- A cup inside a bulb's metal screw cap that holds the driver board and insulates it from the cap.
- Datum: top of the insulator on which it stands.
- Cap: smallest bore 23.4 mm, over a rounded inner thread. Below 2 mm it tapers to 18.6 mm at the datum. The cup goes in from above and must stay put until paste cures.
- Board: 21 mm across and 1 mm thick, underside 11.8 mm up, parts hanging 9 mm below it. It is lowered in from above.
- Glass starts 17.1 mm up and mustn't be touched.
- A 0.5 mm resistor lead passes down through the floor on the axis.
- At least 0.6 mm of insulation between board and cap.
- The driver's heat leaves through the wall, with conducting paste on both sides.
- Near 100 °C at worst; flame retardant.
- Make 500,000 a year.

Insulation wants a thick wall, heat and board room want a thin one. At 0.7 mm it meets the insulation limit, and a 23.2 mm rim still leaves 0.3 mm or more round the board. The cup is moulded in flame-retardant PA6, which is springy enough for a push fit; its heat ageing needs checking.

Three round-nosed ribs on the outside stand 0.3 mm oversize on the bore and hold the cup until the paste cures. Between them the paste fills the thread.

Inside, four slim ribs rise to 11.8 mm and carry the board's edge by about 0.5 mm. The rim has a 0.3 mm chamfer to lead the board in. It ends 15.6 mm up, 1.5 mm short of the glass.

The foot tapers to follow the cap. Its floor has a hole that narrows from 2.7 to 2 mm downwards and guides the lead. Walls have 1° of draft and no undercuts.

The part in CadQuery (millimetres):

```python
"""Liner. Heights are from the tip of the bulb's centre contact; the brief's datum, the insulator's top, is at z = 6.2."""

import math
import cadquery as cq

CREST_D = 26.2
PITCH = 3.629
THREAD_R = 1.025
THREAD_DEPTH = 2 * THREAD_R - math.sqrt(4 * THREAD_R**2 - PITCH**2 / 4)
FLOOR_D = 16.4
CONE_Z = 9
SHELL_T = 0.3
SHELL_BORE = CREST_D - 2 * THREAD_DEPTH - 2 * SHELL_T
INSULATOR_TOP = 6.2
LEAD_IN = 0.3
LINER_D, LINER_WALL, LINER_BEND, DRAFT, FUNNEL_D = 23.2, 0.7, 2, 1, 2
LINER_TOP = 21.8  # well clear of the glass
RIB_D, RIB_Z, RIBS, SQUEEZE = 1, 13, 3, 0.3  # oversize on the diameter
SEAT_W, SEAT_DEEP, SEAT_DRAFT, SEATS = 0.8, 1, 0.6, 4
BOARD_Z = 18


def liner_body(inset):
    """The liner as a solid: its outside, or with an inset its inside."""
    lean = math.tan(math.radians(DRAFT)) * (LINER_TOP - CONE_Z)
    foot, knee = (FLOOR_D / 2 - inset / 2, INSULATOR_TOP + inset), (LINER_D / 2 - inset - lean, CONE_Z + inset / 2)
    return (
        cq.Workplane("XZ")
        .polyline([(0, foot[1]), foot, knee, (LINER_D / 2 - inset, LINER_TOP), (0, LINER_TOP)])
        .close()
        .revolve(360, (0, 0), (0, 1))
        .edges("%CIRCLE and (not >Z)")
        .fillet(LINER_BEND - inset)
    )


# the board lies on these ribs
seats = (
    cq.Workplane("XY", origin=(0, 0, INSULATOR_TOP))
    .polarArray(LINER_D / 2 - LINER_WALL, 180 / SEATS, 360, SEATS)
    .rect(2 * SEAT_DEEP, SEAT_W)
    .extrude(BOARD_Z - INSULATOR_TOP, taper=SEAT_DRAFT)
    .intersect(liner_body(LINER_WALL / 2))
)

# round-nosed ribs bear on the thread
rib_places = cq.Workplane("XY", origin=(0, 0, RIB_Z)).polarArray((SHELL_BORE + SQUEEZE - RIB_D) / 2, 0, 360, RIBS)
ribs = rib_places.circle(RIB_D / 2).extrude(LINER_TOP - RIB_Z)
noses = rib_places.sphere(RIB_D / 2)

# a funnel guides the resistor's lead
funnel = cq.Solid.makeCone(
    FUNNEL_D / 2, FUNNEL_D / 2 + LINER_WALL / 2, LINER_WALL, pnt=cq.Vector(0, 0, INSULATOR_TOP)
)

liner = (
    liner_body(0)
    .union(ribs)
    .union(noses)
    .cut(liner_body(LINER_WALL))
    .faces(">Z")
    .edges(cq.selectors.RadiusNthSelector(1))  # the mouth, between the ribs' radius and the outside's
    .chamfer(LEAD_IN)  # for the board
    .union(seats)
    .cut(funnel)
)

result = liner
```
